Closes a pivot of a folding multi-tool and sets how stiffly the blade turns.

- Enters a tapped M4 x 0.7 axle whose end lies 1.3 mm below the handle's outer face. The thread in it is 9 mm deep.
- The hole in the handle's face is up to 6.5 mm across, and the head must bridge it.
- Turned with a size 15 six-lobe key, and kept from loosening by threadlocker.
- The head is felt by the hand and the pocket, and may stand out at most 2.5 mm.
- Must resist sweat.
- Two to a tool, 120,000 a year.

With 8 mm under the head, 6.7 mm enters the axle, and a 0.4 mm chamfer leaves 6.3 mm of thread in hold, over one and a half diameters. The tapped depth still has 2.3 mm to spare, so the screw never bottoms before it clamps.

The head is 8 mm across and overlaps the 6.5 mm hole by 0.75 mm all round. It stands 2 mm high and slopes in to 5.4 mm at the top, so there is no sharp rim to catch on cloth. The six-lobe socket is 1.4 mm deep and leaves 0.6 mm of the head's height below it.

I make it in 304 stainless, cold-headed from 3.5 mm wire with the thread rolled, then passivated against sweat.

The model, in CadQuery:

```python
"""Screw."""

from math import cos, hypot, radians, sin
import cadquery as cq

HEAD_H = 2
THREAD = 4
HEAD_D, HEAD_TOP_D, HEAD_RIM = 8, 5.4, 0.8
LOBE_OUT, LOBE_IN, LOBE_DEPTH = 3.35, 2.4, 1.4  # ISO 10664 size 15
SCREW_L = 8


def polar(r, angle):
    return r * cos(radians(angle)), r * sin(radians(angle))


def revolved(profile):
    return cq.Workplane("XZ").polyline(profile).close().revolve(360, (0, 0, 0), (0, 1, 0))


def six_lobes():
    r_out, r_in = LOBE_OUT / 2 + 0.38, LOBE_IN / 2 - 0.1
    corners = [c for k in range(6) for c in (polar(r_out, 60 * k + 30), polar(r_in, 60 * k + 60))]
    return (
        cq.Workplane("XY", origin=(0, 0, HEAD_H))
        .polyline(corners).close()
        .extrude(-LOBE_DEPTH)
        .edges("|Z").filter(lambda e: hypot(e.Center().x, e.Center().y) < r_in + 0.05)
        .fillet(0.5)
        .edges("|Z").filter(lambda e: hypot(e.Center().x, e.Center().y) > r_out - 0.05)
        .fillet(0.3)
    )


def headed_profile(d, length, tip):
    return [(0, HEAD_H), (HEAD_TOP_D / 2, HEAD_H), (HEAD_D / 2, HEAD_RIM), (HEAD_D / 2, 0), (d / 2, 0), (d / 2, tip - length), (d / 2 - tip, -length), (0, -length)]


d = THREAD
length = SCREW_L
tip = 0.4

result = revolved(headed_profile(d, length, tip)).cut(six_lobes())
```
